Inside a robot's wrist, motion turns corners through bevel gears. Such a gear sits on a short shaft in a bearing sleeve, with a toothed pulley on its other end. Four are used in each robot, 1,200 a year; on one of them a reducer's input hub takes the pulley's place. Distances are from the point where the gear axes cross.

- Bevel gear: bore 10.02 mm, from 14.5 to 32 mm.
- Two 6000 bearings (10 x 26 x 8) at 34 to 42 and 57 to 65 mm, with a loose spacer between their inner rings.
- Pulley: bore 10 mm, from 65 to 81 mm, closed by a washer and an M4 screw. The reducer's hub, bore 10.02, has its floor at 81.5.
- Gear, pulley and reducer hub have keyways for 3 x 3 x 12 keys. An M5 set screw in the gear bears on its key and keeps the gear from sliding off.
- 1.8 N·m at peak, up to 5,500 rpm, reversing.
- The gear's place must not drift. Greased, up to 70 °C.

One collar locates everything. It is 14 mm across and lies from 32 to 34 mm: the gear's back rests on one side, the first bearing's inner ring on the other. On the three shafts with a pulley, the end screw pulls pulley, bearings and spacer against it. For this the shaft stops at 80.5 mm, 0.5 mm short of the pulley's face, so the washer presses on the pulley. The same length stays clear of the reducer hub's floor. That fourth shaft has no end screw, and only the bearings' press fit keeps it from creeping, so the journals are k5.

Both sides of the collar are 10 mm, the bearings' bore. Key seats 1.8 mm deep, centred at 23 and 72 mm, leave 8.2 mm of core; taken as a round bar it sees 16 × 1,800 / (π × 8.2³) = 17 MPa in torsion. Under the outer seat the M4 thread hollows this core off its middle and leaves a wall of 1.2 mm; taken as a tube with that wall all round, 6.4 mm outside and 4 mm inside, it sees 16 × 1,800 / (π × 6.4³ × (1 − (4 / 6.4)⁴)) = 41 MPa. The key's straight 9 mm press with 360 / (9 × 1.2) = 33 MPa.

These stresses are low, but the load reverses at every move and the gear overhangs its bearing, so I use 42CrMo4. The shaft is turned, tapped M4 in its end, milled for its two keys, and ground on the journals.

The model, in CadQuery:

```python
"""Cross shaft."""

import math
import cadquery as cq

DRILL_POINT = math.tan(math.radians(20))  # height of a 140 degree point, per mm of radius
LEAD = 0.5  # lead-in chamfer of seats and shaft ends

MITRE_TOE, MITRE_KEY, MITRE_BACK = 14.5, 23, 32  # lengths from the apex
TEETH_W = 11
SLEEVE_START = MITRE_BACK + 2
PULLEY_AT = 70
SHAFT_D, SHAFT_END, KEY, KEY_L, KEY_SUNK = 10, PULLEY_AT + TEETH_W - 0.5, 3, 12, 1.8  # DIN 6885 key 3 x 3
CROSS_KEYS = (MITRE_KEY, 72)

NOSE_D = 14  # what bears on the inner ring of a 6000 bearing

THREAD_D, THREAD_DEPTH, THREAD_PITCH = 4, 9, 0.7
CORE_D = 3.3
DRILL_DEPTH = THREAD_DEPTH + 3 * THREAD_PITCH


shaft = (
    cq.Workplane("XY", origin=(0, 0, MITRE_TOE))
    .circle(SHAFT_D / 2)
    .extrude(SHAFT_END - MITRE_TOE)
    .faces("<Z or >Z")
    .edges()
    .chamfer(LEAD)
)

nose = cq.Workplane("XY", origin=(0, 0, MITRE_BACK)).circle(NOSE_D / 2).extrude(SLEEVE_START - MITRE_BACK)
shaft = shaft.union(nose)

# tapped hole in the end
tapped = (
    cq.Workplane("XZ", origin=(0, 0, SHAFT_END))
    .polyline([
        (0, 1),
        (THREAD_D / 2, 1),
        (THREAD_D / 2, -THREAD_DEPTH),
        (CORE_D / 2, -THREAD_DEPTH),
        (CORE_D / 2, -DRILL_DEPTH),
        (0, -DRILL_DEPTH - CORE_D / 2 * DRILL_POINT),
    ])
    .close()
    .revolve(360, (0, 0, 0), (0, 1, 0))
)
shaft = shaft.cut(tapped)

key_seats = (
    cq.Workplane("YZ", origin=(SHAFT_D / 2 - KEY_SUNK, 0, 0))
    .pushPoints([(0, z) for z in CROSS_KEYS])
    .slot2D(KEY_L, KEY, 90)
    .extrude(KEY)
)

result = shaft.cut(key_seats)
```
